- Job: tie the two side members of a couch's back section together and carry the brackets beneath it and on its face away from the main hinge. One piece serves two places, 215 and 365 mm from the main hinge.
- The side members' inner faces are 480 mm apart. The pads lie on top of the frame; their underside is the datum for heights.
- At 215 mm: a lever near the middle passes on up to 3900 N of a lifting actuator's thrust, upward. Two brackets, 90 mm either side of the middle, hold gas springs on pins 147 mm below the datum, each with up to 2.8 kN, mostly lengthwise.
- At 365 mm: a belt pulls with 981 N lengthwise, through loops 48 mm either side of the middle. They sit on the face away from the hinge. So do the hinge lugs and the gas spring's bracket of the head section, which bears 14 kg of the patient, and a middle arm with the neck cord's pulley. That cord is pulled in place of the belt, with 981 N at most, upward and 158 mm beyond the tube's axis.
- Dry indoor use. 800 pieces a year.

Two loads matter at the nearer place: the actuator bends the tube upward, and the gas springs bend it lengthwise and twist it. A closed square tube is good at all of this, so I use 40 × 40 × 4 in S355, with its top level with the pads' underside.

As a simple beam it sees 3900 × 0.48 / 4 = 468 N m, which is about 85 MPa. The springs, 150 mm from the ends, bend it lengthwise with 2800 × 0.15 = 420 N m, which adds about 76 MPa at the corners. They push 127 mm below its axis, and each twists its half with about 356 N m: 34 MPa of shear. Together that is √(161² + 3 × 34²), about 171 MPa, well below the 355 MPa at which S355 yields.

At the other place the belt's 981 N is well below this. So is the neck cord's pull, which bends the tube with 981 × 0.48 / 4 = 118 N m and twists it with 981 × 0.158 = 155 N m. The head section's load is smaller still, so one piece suits both.

It is sawn square to 480 mm and welded between the side members, which close its ends. A 6.6 mm vent in the lower wall, 30 mm from one end, lets hot air out. The flat faces take the brackets without any fitting.

The model, in CadQuery:

```python
"""Upper cross tube. X runs along it from one end; z = 0 is its axis, 20 below the pads' underside."""

"""A box section from x = 0 to length. holes: (diameter, x places), through the -z wall."""

import cadquery as cq

FRAME_TUBE = (40, 40, 4)
UPPER_SIDE_Y = 260
section = FRAME_TUBE
length = 2 * UPPER_SIDE_Y - FRAME_TUBE[0]
holes = [(6.6, [30])]

w, h, wall = section
bore = (
    cq.Workplane("YZ")
    .rect(w - 2 * wall, h - 2 * wall)
    .extrude(length)
    .edges("|X")
    .fillet(wall)
)
part = (
    cq.Workplane("YZ")
    .rect(w, h)
    .extrude(length)
    .edges("|X")
    .fillet(2 * wall)
    .cut(bore)
)
for d, places in holes:
    part = part.cut(
        cq.Workplane("XY")
        .pushPoints([(x, 0) for x in places])
        .circle(d / 2)
        .extrude(-h)
    )

result = part
```
